Close the open end of a drive tube in a prosthetic hand. The tube has a 10 mm bore, and a gearmotor is bonded inside. Epoxy is poured in behind the motor, and your part goes in while it is wet.

Datum: a 4 mm cross hole through the tube's walls. The motor ends 5.5 mm below that hole's axis, and the tube's end face lies 3.5 mm above it. The tube is 11.6 mm across outside, with a round back and a deeper, squarer front. In a corner of that front, a 2.5 mm groove for the motor's leads runs along the bore and out through the end face, clear of the cross hole; it reaches 7 mm from the bore's axis.

In four of the five places, two plain bushes of 4 mm outside diameter enter the cross hole, with their inner ends 3.4 mm from the centre, and a 3 mm joint pin runs through both. In the fifth, a 4 mm spring pin goes right across. These also hold your part.

A full grip pushes the motor toward this end with 200 N, and an accident with 1,000 N. Bond and epoxy take both; should they let go, your part must hold a full grip alone. 1,500 a year.

It has to slide into wet epoxy, be held by the joint's own bushes, and stand 200 N. I turn it from acetal rod, which is light and cuts cleanly.

The plug is 9.92 mm in diameter, so it enters the 10 mm bore freely. It starts 3.2 mm below the cross hole's axis and leaves 2.3 mm of epoxy over the motor, which also takes up differences in the motor's length. A 0.3 mm chamfer leads it in.

A flange of 11.4 mm diameter and 0.9 mm thickness lands on the tube's end. It sets the depth, so that the cross holes line up, and stays inside the tube's outline. It leaves the outer 1.3 mm of the leads' groove open, and the epoxy that the plug displaces rises there.

The 4 mm cross hole runs straight through. Each bush reaches about 1.5 mm into the plug, so 200 N presses on the hole with 200 / (2 × 4 × 1.5) = 17 MPa, which acetal bears.

CAD program (build123d, mm):

```python
"""Housing lid. Z is the tube's axis and points out of its open end; the cross hole runs along X at Z = 49."""

import math
from build123d import *

PHALANX = 49
TUBE_R = 5.8
TUBE_END = 52.5
BUSH_D = 4
LID_D, LID_FLANGE_D, LID_START, LID_TOP = 9.92, 11.4, 45.8, 53.4  # potting fills up to the lid, whatever the motor's length
THUMB_CORE_END = 67
CHAMFER = 0.3


def side(x):
    """The plane at x, drawn in (y, z); it extrudes toward +X."""
    return Plane.YZ.offset(x)


def outline(plane, corners):
    """A sketch on that plane: a polygon of corners (u, v), or (u, v, radius) where they are rounded."""
    points, ends, arcs = [Vector(c[0], c[1]) for c in corners], [], []
    for before, p, after, corner in zip(points[-1:] + points, points, points[1:] + points, corners):
        if len(corner) < 3 or not corner[2]:
            ends.append((p, p))
            continue
        a, b = (before - p).normalized(), (after - p).normalized()
        half = math.acos(a.dot(b)) / 2
        ends.append((p + a * corner[2] / math.tan(half), p + b * corner[2] / math.tan(half)))
        arcs.append(Edge.make_three_point_arc(ends[-1][0], p + (a + b).normalized() * corner[2] * (1 / math.sin(half) - 1), ends[-1][1]))
    with BuildSketch(plane) as sketch:
        make_face([*arcs, *(Edge.make_line(a[1], b[0]) for a, b in zip(ends, ends[1:] + ends))])
    return sketch.sketch


def disc(plane, centre, d):
    with BuildSketch(plane) as sketch:
        with Locations(centre):
            Circle(d / 2)
    return sketch.sketch


def cut(sketch, amount, both=False):
    extrude(sketch, amount, both=both, mode=Mode.SUBTRACT)


def turned(corners, mode=Mode.ADD):
    """A body of revolution about Z, from corners (radius, z)."""
    revolve(outline(Plane.XZ, corners), Axis.Z, mode=mode)


def lid_profile(nose=False):
    """The plug that is pinned into the wet potting; the thumb's runs on as the core of its tip."""
    r, flange = LID_D / 2, LID_FLANGE_D / 2
    plug = [(r - CHAMFER, LID_START), (r, LID_START + CHAMFER), (r, TUBE_END), (flange, TUBE_END), (flange, LID_TOP - 0.4), (flange - 0.4, LID_TOP)]
    return plug + [(4.2, LID_TOP), (2.4, THUMB_CORE_END - 5), (0.9, THUMB_CORE_END)] * nose


nose = False

profile = lid_profile(nose)
with BuildPart() as part:
    turned([(0, LID_START), *profile, (0, profile[-1][1])])
    cut(disc(side(0), (0, PHALANX), BUSH_D), TUBE_R, both=True)

result = part.part
```
